In a compact servo this gear has to turn right above the motor's pinion, round a fixed hood that covers it. The hood is 6.9 mm across; its flat top, the datum, carries the gear, and a fixed 1.5 mm steel pin rises from it. The driving pinion (11 teeth, module 0.3, 25 degrees, shift +0.3) stands 9 mm away, from -4.15 to -1.25 mm, on a wheel that ends at -4.15 and reaches under this gear. On that same axis the driven wheel (27 teeth, module 0.5, 25 degrees, shift -0.3) spans 3.6 to 6.6 mm. Between the two, a neighbour's teeth come within 5.58 mm of the pin's axis. A fixed face limits the gear at 6.85 mm. Stall torque is 73 mN m, speed up to 527 rpm, in grease. Quantity: 100,000 a year.

The input teeth lie below the hood's top and the output teeth above it, so the gear is a bell. Its 49-tooth wheel is the brim, from -3.7 to -1.7 mm, and a 9-tooth pinion stands on its roof.

The bell is 9.6 mm outside, 0.8 mm clear of the neighbour's teeth, and 7.5 inside, about 0.3 a side from the hood. Its roof is 1.2 mm thick. A 3.4 mm hub inside rests on the hood, which gives the 1.55 mm bore 6.7 mm of length on the pin. That length steadies the wheel, which hangs below its bearing. End play at the top is 0.15 mm.

The pinion's teeth carry 73 / 2.25 = 32 N over 3 mm. I estimate 56 MPa at the root, in acetal that yields near 65: enough for a stall, with little to spare.

It is injection moulded through three sunken gates under the brim, so that no stub touches the wheel below.

CAD program (CadQuery, mm):

```python
"""Gear 2, driven by gear 1 and driving gear 3.

z = 0 is the underside of the brim, 3.7 mm below the hood's top. The constants that end in _Z are heights above the servo's floor.
"""

from math import acos, cos, pi, radians, sin, tan
import cadquery as cq

DRAFT = 0.6
LEAD_IN, INSIDE_R = 0.3, 0.3
MESH_2 = (0.3, 11, 49, 0.3, 25, 0.1, 0.14)  # gear 1 to gear 2
MESH_3 = (0.5, 9, 27, 0.3, 25, -0.05, 0.15)  # gear 2 to gear 3; the acetal pinion has the thicker teeth
ADDENDUM, ROOT_FILLET_H = 0.95, 0.38  # modules
TIP_CLEARANCE = 0.09
WHEEL_GAP = 0.45
GEAR_BORE = 1.55
PIN_BOSS_D = 3.4
GEAR_1_Z, GEAR_1_FACE, GEAR_2_FACE, GEAR_3_FACE, OUTPUT_FACE = 21.55, 0.9, 2, 3, 4.5
GEAR_2_Z = GEAR_1_Z + GEAR_1_FACE + WHEEL_GAP
OUTPUT_Z = GEAR_2_Z + GEAR_2_FACE + WHEEL_GAP
BELL_TOP_Z = OUTPUT_Z + OUTPUT_FACE
TRAIN_TOP_Z = BELL_TOP_Z + WHEEL_GAP + GEAR_3_FACE
BELL_D, BELL_BORE, BELL_ROOF = 9.6, 7.5, 1.2
GATE_POCKET_D, GATE_POCKET_H = 1.9, 0.3  # under the wheel; each takes the stub of a gate
GEAR_2_GATES = (5.1, 3, 180 / MESH_3[1])  # each faces a gap of the pinion, so that the melt's fronts meet in its teeth
HOOD_Z = 26.6


def polar(r, angle):
    return r * cos(angle), r * sin(angle)


def tooth_outline(module, teeth, shift, pressure_angle, backlash):
    """Involute spur teeth with round roots; one tooth points along +X."""
    alpha = radians(pressure_angle)
    pitch_r = module * teeth / 2
    base_r = pitch_r * cos(alpha)
    tip_r = pitch_r + module * (ADDENDUM + shift)
    root_r = pitch_r - module * (ADDENDUM - shift) - TIP_CLEARANCE
    foot_r = max(root_r + ROOT_FILLET_H * module, base_r)
    base_half = (pi / 2 + 2 * shift * tan(alpha) - backlash) / teeth + tan(alpha) - alpha
    radii = [foot_r + (tip_r - foot_r) * share for share in (0, 0.15, 0.5, 1)]
    flank = [(r, base_half - tan(acos(base_r / r)) + acos(base_r / r)) for r in radii]
    step = 2 * pi / teeth
    outline = cq.Workplane("XY").moveTo(*polar(foot_r, -flank[0][1]))
    for k in range(teeth):
        rising = [polar(r, k * step - half) for r, half in flank]
        falling = [polar(r, k * step + half) for r, half in reversed(flank)]
        outline = (
            outline.spline(rising[1:], includeCurrent=True)
            .threePointArc(polar(tip_r, k * step), falling[0])
            .spline(falling[1:], includeCurrent=True)
            .threePointArc(polar(root_r, (k + 0.5) * step), polar(foot_r, (k + 1) * step - flank[0][1]))
        )
    return outline.close()


def pinion_outline(mesh):
    module, teeth, _, shift, pressure_angle, backlash, _ = mesh
    return tooth_outline(module, teeth, shift, pressure_angle, backlash)


def wheel_outline(mesh):
    module, _, teeth, shift, pressure_angle, _, backlash = mesh
    return tooth_outline(module, teeth, -shift, pressure_angle, backlash)


hub_z, bell_h, height = HOOD_Z - GEAR_2_Z, BELL_TOP_Z - GEAR_2_Z, TRAIN_TOP_Z - GEAR_2_Z
roof_z = bell_h - BELL_ROOF

gate_r, gate_count, gate_angle = GEAR_2_GATES
gate_pocket = cq.Solid.makeCone(GATE_POCKET_D / 2, GATE_POCKET_D / 2 - GATE_POCKET_H, GATE_POCKET_H)
gate_pockets = (
    cq.Workplane("XY")
    .polarArray(gate_r, gate_angle, 360, gate_count)
    .eachpoint(lambda loc: gate_pocket.moved(loc), useLocalCoordinates=True)
)
part = wheel_outline(MESH_2).extrude(GEAR_2_FACE).cut(gate_pockets)

# Bell over the fixed hood, with the hub inside and the pinion on top
bell = cq.Workplane("XY", origin=(0, 0, GEAR_2_FACE)).circle(BELL_D / 2).extrude(bell_h - GEAR_2_FACE, taper=DRAFT)
bell_bore = cq.Workplane("XY").circle(BELL_BORE / 2).extrude(roof_z, taper=DRAFT)
hub = cq.Workplane("XY", origin=(0, 0, hub_z)).circle(PIN_BOSS_D / 2).extrude(roof_z - hub_z)
part = part.union(bell).cut(bell_bore).union(hub)
part = part.edges().filter(lambda e: abs(e.Center().z - roof_z) < 0.001).fillet(INSIDE_R)

pinion = pinion_outline(MESH_3).extrude(height - bell_h).translate((0, 0, bell_h))
lead_in = cq.Solid.makeCone(GEAR_BORE / 2 + LEAD_IN / 3, GEAR_BORE / 2, LEAD_IN, pnt=cq.Vector(0, 0, hub_z))
bore = cq.Workplane("XY").circle(GEAR_BORE / 2).extrude(height)

result = part.union(pinion).cut(cq.Workplane(obj=lead_in)).cut(bore)
```
